Every bay of our outdoor switchgear needs a rail that holds three rising cables just above the base: 1,600 rails a year. One rail must suit both kinds of bay.

Measure x from the cabinet's centreline. The rail is welded between a partition face at x = 1.5 and a wall at 1,038.5.

- Feeder bays: cables 53 mm across at x = 230, 470 and 710. Each saddle has two M6 bolts, 80 apart.
- Branch bay: cables 30 mm across at x = 300, 540 and 780. Bolts are 60 apart.

Saddles are 30 mm wide and pull the cable against the rail's flat front. They are fitted from the front, with no access for a spanner behind. Allow 100 N of hanging weight per cable. In a fault, neighbouring cables push each other along the row with about 300 N at each saddle. The rail is coated with the shell.

With no access behind, the bolts need threads in the rail itself. A sawn S235 channel, 60 × 30 × 6 mm, gives a flat web for the cables and 6 mm of thread for M6, one full diameter. It welds straight to partition and wall, and is cut 1,037 mm long to fill the gap.

The 60 mm side stands upright, so the cables' weight bends the channel the stiff way. The fault push runs along the rail into its end welds.

Both hole patterns fit one piece. Around each feeder position the bolts fall at −40 and +40 mm; for the branch cable they fall at +40 and +100. The middle hole serves both, so nine tapped holes do the work of twelve. Sawing and tapping need no tooling of their own. All nine threads must be plugged before the shell is coated, or the coat will clog them.

The model, in build123d:

```python
"""Cable rack. Sawn channel, tapped for the cleats of either kind of bay.
Drawn along z, which is the brief's x, from the cabinet's centreline; the cables lie on the face y = 0."""

from collections import namedtuple
from build123d import *

WIDTH = 2083
WALL_X = WIDTH / 2
T = 3.04  # sheet of partition and wall, 11 gauge
BAY_X0, BAY_X1 = T / 2, WALL_X - T
POLE_X = (230, 470, 710)
TAP_X = 70
Cable = namedtuple("Cable", "d mm2 amps palm barrel cleat_bolts screen_mm2")
SOURCE_CABLE, TAP_CABLE = Cable(53, 800, 600, 68, 47, 80, 95), Cable(30, 150, 200, 32, 23.5, 60, 35)
RACK = (60, 30, 6)
CUT = Mode.SUBTRACT
PLANES = {"X": (Plane.YZ, (1, 0, 0)), "Y": (Plane.XZ, (0, 1, 0)), "Z": (Plane.XY, (0, 0, 1))}


def rect(u0, u1, v0, v1, radius=0):
    with BuildSketch() as shape:
        with Locations(((u0 + u1) / 2, (v0 + v1) / 2)):
            Rectangle(abs(u1 - u0), abs(v1 - v0))
        if radius:
            fillet(shape.vertices(), radius)
    return shape.sketch


def circles(d, *centres):
    with BuildSketch() as shape:
        with Locations(*(centres or [(0, 0)])):
            Circle(d / 2)
    return shape.sketch


def prism(sketch, axis, start, end, mode=Mode.ADD):
    """Extrudes a sketch along an axis. Its u and v are y and z for "X", x and z for "Y", x and y for "Z"."""
    plane, way = PLANES[axis]
    extrude(Pos(Vector(way) * start) * (plane * sketch), end - start, dir=way, mode=mode)


half, depth, wall = RACK[0] / 2, *RACK[1:]
bolts = sorted({x + s * cable.cleat_bolts / 2 for x, cable in ((0, SOURCE_CABLE), (TAP_X, TAP_CABLE)) for s in (-1, 1)})
with BuildPart() as rack:
    prism(rect(-half, half, 0, depth), "Z", BAY_X0, BAY_X1)
    prism(rect(wall - half, half - wall, wall, depth), "Z", BAY_X0, BAY_X1, CUT)
    prism(circles(6, *[(0, x + bolt) for x in POLE_X for bolt in bolts]), "Y", 0, wall, CUT)  # M6

result = rack.part
```
